Each head lamp of a station robot needs a box behind its lens to hold the lights and keep stray light out of the nose. The lens is a curved strip, 260 mm long and about 100 mm high, whose inner face has a radius of 113.85 mm about the nose's horizontal axis; it shows through a round-ended window of 244 × 88 mm. Two LED boards, 44 × 30 mm with two holes 34 mm apart, light it and must be replaceable from behind, with a thin pair of wires for each coming in on the lens side. Ribs stand 70 mm from that same axis, so nothing may come closer. Two lamps per robot, 40 a year.

A box with a curved mouth, windows and screw bosses would need a mould, which 40 a year won't pay for. Printed from nylon powder it comes out in one piece, in white PA12 that reflects the light.

It is 258 × 98 mm with 3 mm walls, so the walls stand just outside the lamp's window and the rim still lands on the lens. The mouth has a radius of 113.7 mm, which leaves 0.15 mm for glue.

The floor lies 78 mm from the nose's axis, ahead of the ribs. That puts the boards about 36 mm behind the lens at mid-height, with room for the light to spread. They sit 60 mm either side of the middle and shine through 24 × 26 mm windows.

The boards screw on from behind, so a failed one comes off without breaking the glued joint. Bosses on the inside give the tapping screws 9 mm of depth. A 10 mm hole in the middle takes the wires.

The model, in build123d:

```python
"""Lamp housing. Its boards are screwed on from behind, and shine through a window each."""

from build123d import *

NOSE_R = 120
WALL = 3
GLUE = 0.15
LENS_T = 3
TUB_L, TUB_H, TUB_FLOOR, LAMP_BOARD_X = 258, 98, 78, 60
LAMP_BOARD_HOLES = [(-17, 0), (17, 0)]


def boss(d, low, high, at=((0, 0),), on=Plane.XY, mode=Mode.ADD):
    with Locations(*[on.location * Pos(x, y, (low + high) / 2) for x, y in at]):
        Cylinder(d / 2, high - low, mode=mode)


def bore(d, low, high, at=((0, 0),), on=Plane.XY):
    boss(d, low, high, at, on, Mode.SUBTRACT)


def block(xs, ys, zs, corner=0, on=Plane.XY, mode=Mode.ADD):
    with BuildSketch(on.offset(zs[0])) as sketch:
        with Locations((sum(xs) / 2, sum(ys) / 2)):
            size = abs(xs[1] - xs[0]), abs(ys[1] - ys[0])
            RectangleRounded(*size, corner) if corner else Rectangle(*size)
    extrude(sketch.sketch, zs[1] - zs[0], dir=on.z_dir, mode=mode)


def pocket(xs, ys, zs, corner=0, on=Plane.XY):
    block(xs, ys, zs, corner, on, Mode.SUBTRACT)


def span(size, middle=0):
    return middle - size / 2, middle + size / 2


LENS_R = NOSE_R - WALL - GLUE


def tub(mouth_r):
    """A box behind a window of the end cover, its mouth curved about the nose's axis."""
    with BuildPart() as box:
        block(span(TUB_L), span(TUB_H), (TUB_FLOOR, NOSE_R), 12)
        boss(2 * mouth_r, *span(2 * TUB_L), on=Plane.YZ, mode=Mode.INTERSECT)
        pocket(span(TUB_L - 2 * WALL), span(TUB_H - 2 * WALL), (TUB_FLOOR + WALL, NOSE_R), 12 - WALL)
    return box.part


BOARD_BOSS, PILOT, PILOT_DEEP = 7, 2.3, 9  # for the 2.9 x 9.5 tapping screws of the lamp boards

floor, screws = TUB_FLOOR + WALL, [(s * LAMP_BOARD_X, along) for s in (-1, 1) for along, _ in LAMP_BOARD_HOLES]
with BuildPart() as housing:
    add(tub(LENS_R - LENS_T - GLUE))
    boss(7, floor, floor + BOARD_BOSS, screws)
    bore(PILOT, TUB_FLOOR, TUB_FLOOR + PILOT_DEEP, screws)
    for s in (-1, 1):
        pocket(span(24, s * LAMP_BOARD_X), span(26), (TUB_FLOOR, floor), 2)
    bore(10, TUB_FLOOR, floor)

result = housing.part
```
